The stem raises and lowers the gate of a hand-worked valve by 155 mm without turning. With the valve shut and heights taken from the stem's foot, the foot stands in a T-slot in the gate, 37 mm wide and 10 mm high, with a 20 mm neck up to height 20. Above come a 25 mm throat, with a 45° chamfer opening to 30 mm at heights 180.5 to 178, graphite packing for a 24 mm shank at 186 to 207, and a turning brass nut with a left-hand Tr 24 x 5 thread at 383 to 428. The chamfer is the upper stop. An operator can put 28 kN of push or pull and 70 N m into the stem, which sees steam up to 300 °C; 3,000 are made a year.

Buckling and rust decide this part. It is turned from 420 stainless bar, bought hardened and tempered, and the shank is ground for the packing. Even taken as 18.5 mm thick over the 383 mm to the nut, it buckles at 79 kN.

The foot is a 32 mm head, 9 mm thick, below flats 18 mm apart that stop it turning in the slot. A cone from height 22 to 26 meets the throat's chamfer after 155 mm of lift. The plain shank runs to 221, 14 mm above the packing when shut, so the thread never reaches the packing.

A relief 18 mm across lets the threading tool run out before the thread starts at 235. It is the weakest section: 28 kN / 254 mm² = 110 MPa, and 70 N m adds 61 MPa of shear, about 153 MPa together. At 437 mm long, the stem shows 9 mm above the nut when shut and 164 mm when open.

The model, in build123d:

```python
"""Stem."""

import math
from build123d import *

TOP = 188
JOINT_GAP = 2  # between the valve's body and its bonnet, which holds the throat and the packing
SLOT_FLOOR = 77
STROKE = 155
BONNET_Z = TOP + JOINT_GAP
BOX_FOOT = 65
THROAT_D = 25
BACK_SEAT = 2.5
STEM_D, STEM_L, LEAD, STEM_ROOT, THREAD_TIP, FLANK = 24, 437, 5, 18.5, 1.8, 15
HEAD_D, HEAD_H, HEAD_NECK, NECK_H = 32, 9, 18, 12
RELIEF_Z, RELIEF_W, RELIEF_D, LEAD_IN, STEM_TIP = 226, 9, 18, 5, 3
STEM_Z = SLOT_FLOOR
CONE_Z = BONNET_Z + BOX_FOOT + BACK_SEAT - (HEAD_D - THROAT_D) / 2 - STROKE - STEM_Z  # meets the back seat when open
UP = (Align.CENTER, Align.CENTER, Align.MIN)


def slope(angle):
    return math.tan(math.radians(angle))


def turned(points, axis=Axis.Z):
    """A solid of revolution from its half section, given as (x, z)."""
    with BuildPart() as solid:
        with BuildSketch(Plane.XZ):
            Polygon(*points, align=None)
        revolve(axis=axis)
    return solid.part


def thread_grooves(root, crest, z, turns):
    """The groove of the left-hand trapezoidal thread from radius root out past radius crest, a turn at a time from z."""
    past = crest + math.copysign(0.2, crest - root)
    half = THREAD_TIP / 2 + abs(past - root) * slope(FLANK)
    with BuildPart() as turn:
        with BuildSketch(Plane.XZ):
            Polygon((root, -THREAD_TIP / 2), (past, -half), (past, half), (root, THREAD_TIP / 2), align=None)
        sweep(path=Helix(LEAD, LEAD, root, lefthand=True), is_frenet=True)
    return [Pos(0, 0, z + k * LEAD) * turn.part for k in range(turns)]


r, head, start = STEM_D / 2, HEAD_D / 2, RELIEF_Z + RELIEF_W
with BuildPart() as stem:
    add(turned([(0, 0), (head - 1, 0), (head, 1), (head, CONE_Z), (r, CONE_Z + head - r), (r, RELIEF_Z - LEAD_IN), (RELIEF_D / 2, RELIEF_Z), (RELIEF_D / 2, start),
                (r, start), (r, STEM_L - STEM_TIP), (r - STEM_TIP, STEM_L), (0, STEM_L)]))
    with Locations((0, HEAD_NECK / 2 + head, HEAD_H), (0, -HEAD_NECK / 2 - head, HEAD_H)):
        Box(HEAD_D, HEAD_D, NECK_H, align=UP, mode=Mode.SUBTRACT)
    for groove in thread_grooves(STEM_ROOT / 2, r, start - LEAD, (STEM_L - start) // LEAD + 3):
        add(groove, mode=Mode.SUBTRACT)

result = stem.part
```
